The moving elbow of a robot arm joins the upper arm to a rolling forearm. Origin: elbow axis, which is x (left); y points back, z up.

- Elbow reducer: seat x = −42, pilot 156 mm, twelve M8 on 174 mm.
- Elbow motor: seat x = 50, spigot 80 mm, four M6 on 115 mm.
- Forearm bearing: axis along y at z = 250, outside 165 mm, seat y = −200, ten M5 on 148 mm.
- Gear train: on a line from that axis, 35° below +x. Two shafts at 84.75 and 134.1 mm in 28 × 8 mm bearings, inner faces y = −100; motor at 184.1 mm, spigot 50 mm, flange y = −112, four M4 on 70 mm, the first 35° from +x toward +z. A cover closes it at y = −44, with eight M5 and two 6 mm pins.
- Covers over both motors: the gear motor's at y = −112, three M4 on 134 mm round that motor; the elbow motor's at x = 66, three M4.
- Stop: a 24 mm pin on the upper arm, 115 mm from the elbow axis, from x = −60 to −45. With the forearm square to the upper arm it lies 57° below +y; from there the elbow turns −155° to 95° about x, 250° of travel.
- User's equipment on top, tool cables below the forearm. The cable clamp's bracket takes two M5 at z = 112, a stiffening side plate four M5 at x = 66.
- Loads: 1225 N m about x; 800 N m tilting the bearing, both at the drives' peak.
- Light; greased inside; 200 yearly.

The shoulder must lift this piece, so it is A356 aluminium. Two crossing hollows, one round each axis, call for sand casting with inner cores.

The upper hollow is a barrel with a wing that follows the gear line. Both gear-shaft seats, the motor's spigot bore and the cover face are machined from the back in one setting, which holds their centres to one another. The barrel's rim is 22 mm wide at the cover, with most cover screws along its middle.

The forearm bearing sits in a bore from the front. The 800 N m tilt loads its worst screw with 4 × 800 / (10 × 0.148) = 2.2 kN, well below an M5's preload of about 6 kN.

A 96° crescent cast round the elbow axis meets the stop pin at either end. The pin covers another 12°, which leaves 252° of travel. A flat pad on top takes equipment, and an open channel with 12 mm walls guides the tool cables.

The model, in CadQuery:

```python
"""Elbow housing."""

import math
import cadquery as cq

ELBOW_OFFSET = 250
J4_AXIS = (0, ELBOW_OFFSET)
X, Y, Z = cq.Vector(1, 0, 0), cq.Vector(0, 1, 0), cq.Vector(0, 0, 1)
STOCK = 3  # machining allowance on castings
LEAD = 0.5  # lead-in chamfer of bores and spigots
PILOT_PLAY = 0.03  # on the pilots of the reducers and the J4 bearing, whose bores are gauged to H7
PITCH = {4: 0.7, 5: 0.8, 6: 1, 8: 1.25}
CLEAR = {4: 4.5}
DRILL_POINT = 140


def polar(r, angle, centre=(0, 0)):
    return centre[0] + r * math.cos(math.radians(angle)), centre[1] + r * math.sin(math.radians(angle))


def circle(pcd, angles, centre=(0, 0), first=0):
    """Places on a bolt circle: at the given angles, or so many at even steps."""
    angles = [first + 360 * k / angles for k in range(angles)] if isinstance(angles, int) else angles
    return [polar(pcd / 2, a, centre) for a in angles]


def spot(axis, level, place=(0, 0)):
    """The point at level along an axis; place holds the other two of x, y, z."""
    u, v = place
    return cq.Vector(level, u, v) if axis.x else cq.Vector(u, level, v) if axis.y else cq.Vector(u, v, level)


def spots(axis, level, places):
    return [spot(axis, level, place) for place in places]


def across(axis, level):
    """A workplane across an axis. The one across Y looks along -Y."""
    return cq.Workplane("YZ" if axis.x else "XZ" if axis.y else "XY", origin=spot(axis, level).toTuple())


def oblong(u0, u1, v0, v1, r=0):
    return [(u0, v0, r), (u1, v0, r), (u1, v1, r), (u0, v1, r)]


def outline(corners):
    """A sketch through corners (u, v) or (u, v, radius)."""
    sketch = cq.Sketch().face(cq.Wire.makePolygon([cq.Vector(c[0], c[1], 0) for c in corners], close=True))
    for u, v, *r in corners:
        if r and r[0]:
            sketch = sketch.vertices(cq.selectors.NearestToPointSelector((u, v, 0))).fillet(r[0]).reset()
    return sketch


def belt(level, a, ra, b, rb):
    """Two circles and their outer tangents, drawn across Y."""
    way = math.degrees(math.atan2(b[1] - a[1], b[0] - a[0]))
    lean = math.degrees(math.acos((ra - rb) / math.dist(a, b)))
    return (
        across(Y, level)
        .moveTo(*polar(ra, way + lean, a))
        .threePointArc(polar(ra, way + 180, a), polar(ra, way - lean, a))
        .lineTo(*polar(rb, way - lean, b))
        .threePointArc(polar(rb, way, b), polar(rb, way + lean, b))
        .close()
    )


def crescent(workplane, radii, angles):
    """A ring's sector."""
    (inner, outer), (first, last) = radii, angles
    middle = (first + last) / 2
    return (
        workplane
        .moveTo(*polar(inner, first))
        .threePointArc(polar(inner, middle), polar(inner, last))
        .lineTo(*polar(outer, last))
        .threePointArc(polar(outer, middle), polar(outer, first))
        .close()
    )


def slab(axis, start, end, corners):
    """Extrudes an outline along an axis, from start to end."""
    return across(axis, start).placeSketch(outline(corners)).extrude(start - end if axis.y else end - start)


def turn(profile, axis=Z, centre=(0, 0)):
    """Revolves a profile of (radius, level) or (radius, level, fillet) about an axis."""
    origin, radial = spot(axis, 0, centre), spot(axis, 0, (1, 0))
    plane = cq.Plane(origin, radial, radial.cross(axis))
    return cq.Workplane(plane).placeSketch(outline(profile)).revolve(360, (0, 0, 0), (0, 1, 0))


def rod(d, start, end, centre):
    """A cylinder along Y."""
    return across(Y, start).moveTo(*centre).circle(d / 2).extrude(start - end)


def pilot(d):
    """The drill before a reamer."""
    return round(d - 0.2, 1)


def placed(room, points, way):
    """Copies of a room about z, with z turned along way."""
    shape = room.val()
    return cq.Workplane(obj=cq.Compound.makeCompound([shape.moved(cq.Plane(point, normal=way).location) for point in points]))


def step(at, way, d, rise):
    return cq.Workplane(cq.Plane(at, normal=way)).circle(d / 2).extrude(rise)


def bore(at, way, d, rise):
    """A step with a lead-in chamfer at its mouth."""
    r = d / 2
    return placed(turn([(0, 0), (r, 0), (r, rise - LEAD), (r + LEAD, rise), (0, rise)]), [at], way)


def holes(points, way, d, depth, kind="clear"):
    """The room that holes take, sunk against way."""
    r = d / 2
    top, floor = [(r, 0), (0, 0)], [(0, -depth), (r, -depth)]
    if kind in ("tapped", "reamed"):
        # the drill's full diameter goes three pitches past a blind thread
        core, deep = ((d - PITCH[d]) / 2, depth + 3 * PITCH[d]) if kind == "tapped" else (pilot(d) / 2, depth + 1)
        floor = [(0, -deep - core / math.tan(math.radians(DRILL_POINT / 2))), (core, -deep), (core, -depth), (r, -depth)]
    if kind == "dot":
        top, floor = [(r, 1), (0, 1)], [(0, -depth), (r, r / math.tan(math.radians(59)) - depth)]
    return placed(turn(floor + top), points, way)


def zero_mark(point, way):
    """One of two dots that face each other when a joint stands at zero. They find the motor's turn, and its encoder does the rest."""
    return holes([point], way, 2, 2, "dot")


def rim_mark(axis, level, radius, angle, centre=(0, 0)):
    return zero_mark(spot(axis, level, polar(radius, angle, centre)), spot(axis, 0, polar(1, angle)))


def pitch_radius(gear):
    module, teeth = gear
    return module * teeth / 2


def centres(a, b):
    return pitch_radius(a) + pitch_radius(b)


J4_BEARING = {"outside": 165, "outer_pcd": 148, "count": 10, "screw": 5}


def roller_holes(bearing, pcd, centre=(0, 0)):
    return circle(pcd, bearing["count"], centre, first=180 / bearing["count"])


J3_MOTOR = {"pcd": 115, "screw": 6, "spigot": 80}
WRIST_MOTOR = {"pcd": 70, "screw": 4, "spigot": 50}


def motor_screws(motor, centre=(0, 0), turned=0):
    return circle(motor["pcd"], 4, centre, first=45 + turned)


J3_REDUCER = {"pilot": 156, "flange": (14, 32), "length": 62, "case_pcd": 174, "case_screw": 8}
CASE_SCREWS = 12


def case_screws(reducer, centre=(0, 0)):
    return circle(reducer["case_pcd"], CASE_SCREWS, centre, first=180 / CASE_SCREWS)


J3_FACE = -74
J3_SEAT, J3_MOTOR_FACE, J3_BOSS, J3_FLOOR = J3_FACE + J3_REDUCER["flange"][1], 50, 196, 38
NECK_LEFT, NECK_RIB = 66, 12
NECK_SIDE = [(-245, 140, 3), (-243, 71, 30), (-223, 44, 30), (-92, -70, 8), (-56, -78), (0, 0), (-50, 60), (-50, 190), (-212, 190), (-212, 140)]
GUIDE_TOP, GUIDE_BOTTOM, GUIDE_BACK = 112, -54, -62
J4_FRONT = -218
J4_SEAT = -200
J4_MOTOR_FACE = -112
GEAR_FLOOR = -100
GEAR_FACE = -44
J4_BARREL, J4_WING, J4_PASSAGE, PAD_TOP, PAD_HALF = 110, 56, 120, 378, 42
# module and teeth
RING_GEAR, SLOW_PINION, SLOW_WHEEL, FAST_PINION, FAST_WHEEL, WRIST_PINION = (1.5, 96), (1.5, 17), (1.25, 62), (1.25, 17), (1, 76), (1, 24)
TRAIN_ANGLE, J4_MOTOR_TURN = -35, -10
TRAIN = [centres(RING_GEAR, SLOW_PINION), centres(SLOW_WHEEL, FAST_PINION), centres(FAST_WHEEL, WRIST_PINION)]
SLOW_AT, FAST_AT, J4_MOTOR_AT = (polar(sum(TRAIN[:k]), TRAIN_ANGLE, J4_AXIS) for k in (1, 2, 3))
COUNTER_BEARING = (12, 28, 8)
GEAR_SCREWS = [*circle(198, (40, 90, 140, 190, 240), J4_AXIS), *[polar(side * 62, TRAIN_ANGLE + 90, FAST_AT) for side in (-1, 1)], polar(47.5, TRAIN_ANGLE, J4_MOTOR_AT)]
GEAR_DOWELS, GEAR_PIN = [polar(99, 165, J4_AXIS), polar(49, TRAIN_ANGLE + 60, J4_MOTOR_AT)], {"d": 6, "shank": 10}
MOTOR_COVER_SCREWS = circle(134, (55, -20, -100), J4_MOTOR_AT)
J3_COVER = (80, 58)
J3_COVER_SCREWS = [(-40, 67), (30, 67), (89, -14)]
SIDE_PLATE_SCREWS = [(-127, 24), (-128, -7), (-103, -2), (-104, -36)]
BRACKET_SCREWS = [(-17, -228), (-17, -206)]
PAD_HOLES = [(x, y) for x in (-24, 24) for y in (-125, -75)]  # for equipment
COVER_BED = [(102, 88), (102, 140), (152, 267), (270, 267), (270, 0), (186, 0)]  # where the gear motor's cover slides in
J3_DOG_ANGLES, J3_DOG_RADII, J3_DOG_FACE = (105, 201), (102, 123), -55  # a crescent whose two ends meet the stop pin
J3_OUTLET = cq.Vector(NECK_LEFT, -4, 65)


def elbow_rooms():
    """The J4 barrel and gear case, and the J3 boss: what the inner cores form."""
    r = J4_BEARING["outside"] / 2 - STOCK
    j4 = (
        turn([(0, J4_FRONT - 10), (r, J4_FRONT - 10), (r, J4_SEAT - STOCK), (J4_PASSAGE / 2, J4_SEAT - STOCK), (J4_PASSAGE / 2, GEAR_FLOOR + 5), (0, GEAR_FLOOR + 5)], Y, J4_AXIS)
        .union(belt(-180, J4_AXIS, 91, (70, 172), 24).extrude(-66))
        .union(belt(GEAR_FLOOR, J4_AXIS, J4_BARREL - 22, J4_MOTOR_AT, 40).extrude(GEAR_FLOOR - GEAR_FACE - 10))
        .union(rod(WRIST_MOTOR["spigot"] - 2 * STOCK, J4_MOTOR_FACE - 10, GEAR_FLOOR + 1, J4_MOTOR_AT))
    )
    for at in (SLOW_AT, FAST_AT):
        j4 = j4.cut(rod(COUNTER_BEARING[1] + 6, GEAR_FLOOR - 1, GEAR_FLOOR + 2, at))

    r, spigot = J3_REDUCER["pilot"] / 2 - STOCK, J3_MOTOR["spigot"] / 2
    j3 = (
        turn([(0, J3_SEAT - 10), (r, J3_SEAT - 10), (r, -7, 4), (spigot + 2, 24), (spigot + 2, J3_FLOOR), (spigot - STOCK, J3_FLOOR), (spigot - STOCK, J3_MOTOR_FACE + STOCK + 1), (0, J3_MOTOR_FACE + STOCK + 1)], X)
        .union(slab(X, J3_MOTOR_FACE + STOCK, NECK_LEFT + 10, oblong(-53, 53, -51, 51, 10)))
    )
    return j4, j3


def elbow_solid():
    sections = [belt(y, J4_AXIS, r, at, small).val() for y, r, at, small in (
        (J4_FRONT + 3, 92, (98, 172), 46), (-206, 101, (106, 165), 66), (-175, 106, (114, 160), 72), (J4_MOTOR_FACE, J4_BARREL - 1, (126, 158), 70))]
    elbow = (
        cq.Workplane(obj=cq.Solid.makeLoft(sections))
        .cut(slab(Y, J4_FRONT - 10, J4_MOTOR_FACE + 1, COVER_BED))
        .union(belt(J4_MOTOR_FACE, J4_AXIS, J4_BARREL, J4_MOTOR_AT, J4_WING).extrude(J4_MOTOR_FACE - GEAR_FACE - STOCK))
        .union(turn([(0, J4_FRONT - STOCK), (97, J4_FRONT - STOCK), (98, -204), (0, -204)], Y, J4_AXIS))
        .union(rod(80, J4_MOTOR_FACE - STOCK, J4_MOTOR_FACE + 1, J4_MOTOR_AT))
    )
    for at in MOTOR_COVER_SCREWS:
        elbow = elbow.union(belt(J4_MOTOR_FACE, at, 7, [(a + b) / 2 for a, b in zip(at, J4_MOTOR_AT)], 14).extrude(-10))

    # equipment pad on top
    pad = (
        slab(Y, -205, GEAR_FACE + STOCK, [(-74, 322), (74, 322), (PAD_HALF - 5, PAD_TOP + STOCK), (5 - PAD_HALF, PAD_TOP + STOCK)])
        .intersect(slab(X, -80, 80, [(-204, 320), (0, 320), (0, PAD_TOP + 4), (-134, PAD_TOP + 4), (-204, 345)]))
    )
    # the channel that guides tool cables under the forearm
    neck = (
        slab(X, J3_SEAT, NECK_LEFT, NECK_SIDE)
        .cut(slab(X, J3_SEAT + NECK_RIB, NECK_LEFT - NECK_RIB, [(-260, GUIDE_TOP), (GUIDE_BACK, GUIDE_TOP, 10), (GUIDE_BACK, GUIDE_BOTTOM), (-260, GUIDE_BOTTOM)]))
    )
    return (
        elbow
        .union(pad)
        .union(neck)
        .union(turn([(0, J3_SEAT - STOCK), (J3_BOSS / 2, J3_SEAT - STOCK), (J3_BOSS / 2, -8, 10), (57, 34), (0, 34)], X))
        .union(slab(X, -14, NECK_LEFT, [(-70, -J3_COVER[1]), (J3_COVER[0], -J3_COVER[1], 22), (98, -24, 14), (98, 0, 14), (70, 78, 20), (-70, 78)]))
        .union(crescent(across(X, J3_DOG_FACE), J3_DOG_RADII, J3_DOG_ANGLES).extrude(J3_SEAT + NECK_RIB - 1 - J3_DOG_FACE))
    )


elbow = elbow_solid()
for room in elbow_rooms():
    elbow = elbow.cut(room)

# front
elbow = (
    elbow
    .cut(step(spot(Y, J4_FRONT, J4_AXIS), -Y, 202, STOCK + 1))
    .cut(bore(spot(Y, J4_SEAT, J4_AXIS), -Y, J4_BEARING["outside"] + PILOT_PLAY, J4_SEAT - J4_FRONT))
    .cut(step(spot(Y, J4_SEAT + 2, J4_AXIS), -Y, 134, 2))
    .cut(holes(spots(Y, J4_SEAT, roller_holes(J4_BEARING, J4_BEARING["outer_pcd"], J4_AXIS)), -Y, J4_BEARING["screw"], 14, "tapped"))
    .cut(step(spot(Y, J4_MOTOR_FACE, J4_MOTOR_AT), -Y, 84, STOCK + 1))
)

# back
elbow = elbow.cut(slab(Y, GEAR_FACE, GEAR_FACE + STOCK + 1, [(-122, 372, 60), (-122, 128, 60), (60, 112, 20), (120, 76, 20), (220, 76, 40), (220, 190, 40), (90, 390, 20), (-50, 390, 20)]))
for at in (SLOW_AT, FAST_AT):
    elbow = (
        elbow
        .cut(step(spot(Y, GEAR_FLOOR, at), Y, COUNTER_BEARING[1] + 8, STOCK))
        .cut(bore(spot(Y, GEAR_FLOOR - COUNTER_BEARING[2], at), Y, COUNTER_BEARING[1], COUNTER_BEARING[2]))
        .cut(step(spot(Y, GEAR_FLOOR - COUNTER_BEARING[2] - 1, at), Y, COUNTER_BEARING[1] - 4, 1))
    )
elbow = (
    elbow
    .cut(bore(spot(Y, J4_MOTOR_FACE, J4_MOTOR_AT), Y, WRIST_MOTOR["spigot"], GEAR_FLOOR - J4_MOTOR_FACE))
    .cut(holes(spots(Y, GEAR_FACE, GEAR_SCREWS), Y, 5, 14, "tapped"))
    .cut(holes(spots(Y, GEAR_FACE, GEAR_DOWELS), Y, GEAR_PIN["d"], GEAR_PIN["shank"], "reamed"))
)

# arm side
elbow = (
    elbow
    .cut(step(spot(X, J3_SEAT), -X, J3_BOSS + 6, STOCK + 1))
    .cut(bore(spot(X, J3_FACE + J3_REDUCER["length"] + 2), -X, J3_REDUCER["pilot"] + PILOT_PLAY, J3_REDUCER["length"] + 2 - J3_REDUCER["flange"][1]))
    .cut(holes(spots(X, J3_SEAT, case_screws(J3_REDUCER)), -X, J3_REDUCER["case_screw"], 20, "tapped"))
)

# motor side
elbow = (
    elbow
    .cut(slab(X, J3_MOTOR_FACE, NECK_LEFT + 1, oblong(-56, 56, -54, 54, 11)))
    .cut(bore(spot(X, J3_FLOOR), X, J3_MOTOR["spigot"], J3_MOTOR_FACE - J3_FLOOR))
    .cut(holes(spots(X, J3_MOTOR_FACE, motor_screws(J3_MOTOR)), X, J3_MOTOR["screw"], 15, "tapped"))
)

# top
elbow = (
    elbow
    .cut(slab(Z, PAD_TOP, PAD_TOP + STOCK + 1, oblong(-62, 62, -170, -25, 11)))
    .cut(holes(spots(Z, PAD_TOP, PAD_HOLES), Z, 6, 12, "tapped"))
)

# jig
result = (
    elbow
    .cut(holes(spots(Y, J4_MOTOR_FACE + 10, MOTOR_COVER_SCREWS), Y, CLEAR[4], 10))
    .cut(holes(spots(X, NECK_LEFT, J3_COVER_SCREWS), X, 4, 10, "tapped"))
    .cut(holes(spots(X, NECK_LEFT, SIDE_PLATE_SCREWS), X, 5, NECK_RIB, "tapped through"))
    .cut(holes(spots(Z, GUIDE_TOP, BRACKET_SCREWS), -Z, 5, 10, "tapped"))
    .cut(holes(spots(Y, J4_MOTOR_FACE, motor_screws(WRIST_MOTOR, J4_MOTOR_AT, J4_MOTOR_TURN)), -Y, WRIST_MOTOR["screw"], GEAR_FLOOR - J4_MOTOR_FACE, "tapped through"))
    .cut(rim_mark(X, J3_SEAT + 6, J3_BOSS / 2, 0))
    # a grease way, with a thread for a nipple or plug at its mouth
    .cut(holes([J3_OUTLET], X, 5, NECK_LEFT))
    .cut(holes([J3_OUTLET], X, 6, 8, "tapped"))
)
```
